Water that lands on a busway must not run along its steel covers into the electrical joint at the end. Each cover has an open trough for its bolt heads, and this part closes one end of it.
- Trough: 100 wide inside, 16 deep, with inside bends of R2 at the floor. Its walls round over outward into the lips at R4.5. The cover is of 2.5 mm steel and is painted after this part is in.
- A joint cover lies flat across the trough's lips, so nothing may stand above them.
- Two guard plates are bedded in 0.5 mm of silicone on the housing's end, each partly over this part. The outer face must therefore be flat and level with the cover's end.
- The nearest bolt is 20 from that end, and its flange is 17 across.
- No load beyond handling; IP54 once jointed.
- 24,000 a year, four to a section.

This is a plain wall, blanked from 2.5 mm DC01 coil. It has no bend or hole, so at 24,000 a year a simple blanking tool makes it in one stroke.

It is 99.2 wide in a trough of 100. That leaves 0.4 at each side for the weld to fill. Beside the lips' bends, plain corners of R2 let the gap widen to 6.9 at the top, which leaves a hole of 7 mm² at each side under the joint cover. A trough that fills beyond 11.5 then runs through it into the joint. So the upper corners flare over the bends at a radius of 4.9, to 103.3 across the top. That keeps the gap at 0.4 for the weld, up to the tips. These are blunt, 0.5 high, as a flare drawn out to the top ends in a point of 23°, which chips the blanking tool. From a tip's upper corner the weld has 0.8 to bridge to the bend. How well the wall then seals is still to be tested. Its height of 16 brings it level with the lips and leaves the joint cover flat.

The lower corners have a radius of 2 to follow the bends at the trough's floor. With its upper corners flared the wall fits only one way up, but still either way round.

Set level with the cover's end, it continues the flat bed for the guard plates' silicone. Inside, 20 − 2.5 − 8.5 leaves 9 mm to the flange of the nearest bolt. Bare DC01 is enough, as the wall is painted together with its cover.

The model, in build123d:

```python
"""Trough end. Wall that closes a cover's trough level with the lips, so that no water runs along it into the joint.
Drawn lying flat: its height runs along Y, with the flared corners toward +Y, and the origin is the middle of one face."""

from build123d import *

SHEET = 2.5
BEND_RADIUS = 2
TROUGH_WIDTH = 105  # outside
TROUGH_DEPTH = 16
TROUGH_END_PLAY = 0.8  # between the trough's walls, filled by the weld
TROUGH_END_WIDTH = TROUGH_WIDTH - 2 * SHEET - TROUGH_END_PLAY
LIP_BEND = BEND_RADIUS + SHEET  # radius on the trough's side, where its walls round over into the lips
FLARE_RADIUS = LIP_BEND + TROUGH_END_PLAY / 2  # of the upper corners, over those bends
FLARE_TIP = 0.5  # height of the flare's blunt tips

side, edge = TROUGH_END_WIDTH / 2, TROUGH_DEPTH / 2
start, stop = edge - LIP_BEND, edge - FLARE_TIP  # heights between which the flare runs
tip = side + FLARE_RADIUS - (FLARE_RADIUS ** 2 - (stop - start) ** 2) ** 0.5

with BuildPart() as wall:
    with BuildSketch():
        with BuildLine():
            Polyline((tip, stop), (tip, edge), (0, edge), (0, -edge), (side - BEND_RADIUS, -edge))
            TangentArc((side - BEND_RADIUS, -edge), (side, BEND_RADIUS - edge), tangent=(1, 0))
            Line((side, BEND_RADIUS - edge), (side, start))
            TangentArc((side, start), (tip, stop), tangent=(0, 1))
        make_face()
        mirror(about=Plane.YZ)
    extrude(amount=SHEET)

result = wall.part
```
